- Standing shaft of a motorized camera head: the tripod screws into it, and the head turns on it. Heights are from the tripod's face.
- Tripod screw: 3/8-16 UNC, at least 9 mm of thread.
- Base plate: 3.5 mm thick, bore 16 mm, four M4 × 8 countersunk screws from below on a 31 mm circle.
- Bearings: 20 mm bore, 7 wide, from height 11 (inner ring 23.8 across); 17 mm bore, 5 wide, from 26. A loose spacer lies between.
- Worm wheel: 17 mm bore, from 31 to 43, with a 5 × 5 × 10 key.
- A cap at 43 clamps the whole stack with a central M4 × 12 screw.
- A plate with a 29 mm bore turns round the shaft at heights 9 to 11. Below it there is room to 30 mm radius.
- Loads: 8.8 N m of bending, 4 N m of turning.
- Dry outdoor use; 1,500 a year.

The tripod thread will be worn by steel screws, and the bearing seats must not rust. Stainless 303 suits both and turns well. Seats and shoulder are cut in one chucking, so that they run true.

A 40 × 5 mm flange takes the base's four screws. Its top is at 8.5, which leaves 0.5 mm under the turning plate. A 15.96 mm spigot centres the base and ends 0.2 mm above the tripod's face, so the tripod presses on the base and not on the spindle. The tripod thread is 12 mm deep.

The shoulder is 23.5 mm across, within the bearing's inner ring. The bending is worst at the step to 17 mm, 10.7 mm below the middle of the upper bearing: 8.8 N m × 10.7 / 14 gives only about 14 MPa there. The shaft ends at 42.7, short of the stack by 0.3 mm, so the cap clamps the rings and the wheel. The key seat is 3 mm deep and leaves 3.5 mm of metal to the M4 thread.

CAD program (build123d, mm):

```python
"""Pan spindle. Its z = 0 lies on the shoulder under the lower bearing, 11 mm above the tripod's face."""

import math
from build123d import *

BASE_FLOOR = 3.5
BASE_SCREW_R, BASE_PILOT_D = 15.5, 16
WHEEL_FACE = 6
WHEEL_BOSS = (19.9, 2)
WHEEL_HUB = (23, 4)
KEY, KEY_SEAT = (5, 10), 3
BIG = (20, 23.8, 32, 7)
SMALL = (17, 19.9, 26, 5)
SPACER_L = 8
TILT_SPACER_L = 5.5
SHOULDER_D = 23.5
WHEEL_L = WHEEL_BOSS[1] + WHEEL_FACE + WHEEL_HUB[1]
PAN_STACK, TILT_STACK = (BIG[3] + spacer + SMALL[3] + WHEEL_L for spacer in (SPACER_L, TILT_SPACER_L))  # shoulder to cap
SHAFT_SHORT = 0.3
SHAFT_THREAD = 10.3
PAN_SHOULDER_Z = 11
SPINDLE_FLANGE, SPINDLE_SPIGOT = (40, 5), 3.3
TRIPOD = (9.525, 1.5875, 12)  # 3/8-16 UNC tripod thread and its depth
PITCH = {2: 0.4, 2.5: 0.45, 3: 0.5, 4: 0.7, 5: 0.8}
DOWN = (Align.CENTER, Align.CENTER, Align.MAX)
X = Vector(1, 0, 0)
Z = Vector(0, 0, 1)
CUT = Mode.SUBTRACT


def polar(radius, degrees):
    return radius * math.cos(math.radians(degrees)), radius * math.sin(math.radians(degrees))


def facing(point, way, across=None):
    """A place at point whose z points along way."""
    return Location(Plane(origin=point, z_dir=way, x_dir=across))


def outline(corners, plane=Plane.XY):
    """A face through corners (u, v) or (u, v, corner radius)."""
    with BuildSketch(plane, mode=Mode.PRIVATE) as sketch:
        with BuildLine():
            Polyline([c[:2] for c in corners], close=True)
        make_face()
        for c in corners:
            if len(c) > 2 and c[2]:
                fillet(sketch.vertices().sort_by_distance((c[0], c[1], 0))[0], c[2])
    return sketch.sketch.face()


def turned(corners):
    """The half section (radius, z), revolved about z."""
    return Solid.revolve(outline(corners, Plane.XZ), 360, Axis.Z)


def bore(d, depth):
    Cylinder(d / 2, depth, align=DOWN, mode=CUT)


def tapped(d, depth):
    """A blind thread, drilled three pitches deeper."""
    bore(d, depth)
    bore(d - PITCH[d], depth + 3 * PITCH[d])


BASE_SCREWS = [polar(BASE_SCREW_R, 45 + 90 * k) for k in range(4)]


def shaft_steps(stack):
    """A main shaft from its shoulder on: two bearing seats, each with its lead-in."""
    end = stack - SHAFT_SHORT
    return [(SHOULDER_D / 2, 0), (BIG[0] / 2, 0), (BIG[0] / 2, BIG[3] - 0.6), (BIG[0] / 2 - 0.4, BIG[3] - 0.2), (SMALL[0] / 2, BIG[3] - 0.2), (SMALL[0] / 2, end - 0.4), (SMALL[0] / 2 - 0.4, end)]


PAN_END = PAN_STACK - SHAFT_SHORT
PAN_KEY_Z = PAN_STACK - WHEEL_L / 2 - 0.9
FLANGE_Z = BASE_FLOOR - PAN_SHOULDER_Z
SPINDLE_FOOT = [(BASE_PILOT_D / 2 - 0.5, FLANGE_Z - SPINDLE_SPIGOT), (BASE_PILOT_D / 2 - 0.02, FLANGE_Z - SPINDLE_SPIGOT + 0.5), (BASE_PILOT_D / 2 - 0.02, FLANGE_Z), (SPINDLE_FLANGE[0] / 2, FLANGE_Z),
                (SPINDLE_FLANGE[0] / 2, FLANGE_Z + SPINDLE_FLANGE[1]), (SHOULDER_D / 2, FLANGE_Z + SPINDLE_FLANGE[1])]
TRIPOD_CORE = (8, TRIPOD[2] + 5)


def key_seat(z):
    with BuildSketch(Plane(origin=(SMALL[0] / 2 - KEY_SEAT, 0, z), x_dir=Z, z_dir=X), mode=Mode.PRIVATE) as slot:
        SlotOverall(KEY[1], KEY[0])
    extrude(slot.sketch, amount=KEY[0], mode=CUT)


foot = SPINDLE_FOOT[0][1]
with BuildPart() as spindle:
    add(turned([(0, foot), *SPINDLE_FOOT, *shaft_steps(PAN_STACK), (0, PAN_END)]))
    key_seat(PAN_KEY_Z)
    with Locations((0, 0, PAN_END)):
        tapped(4, SHAFT_THREAD)
    with Locations(facing((0, 0, foot), -Z)):  # 3/8-16 UNC tripod thread
        bore(TRIPOD[0], TRIPOD[2])
        bore(*TRIPOD_CORE)
    with Locations([facing((x, y, FLANGE_Z), -Z) for x, y in BASE_SCREWS]):
        bore(4, SPINDLE_FLANGE[1])

result = spindle.part
```
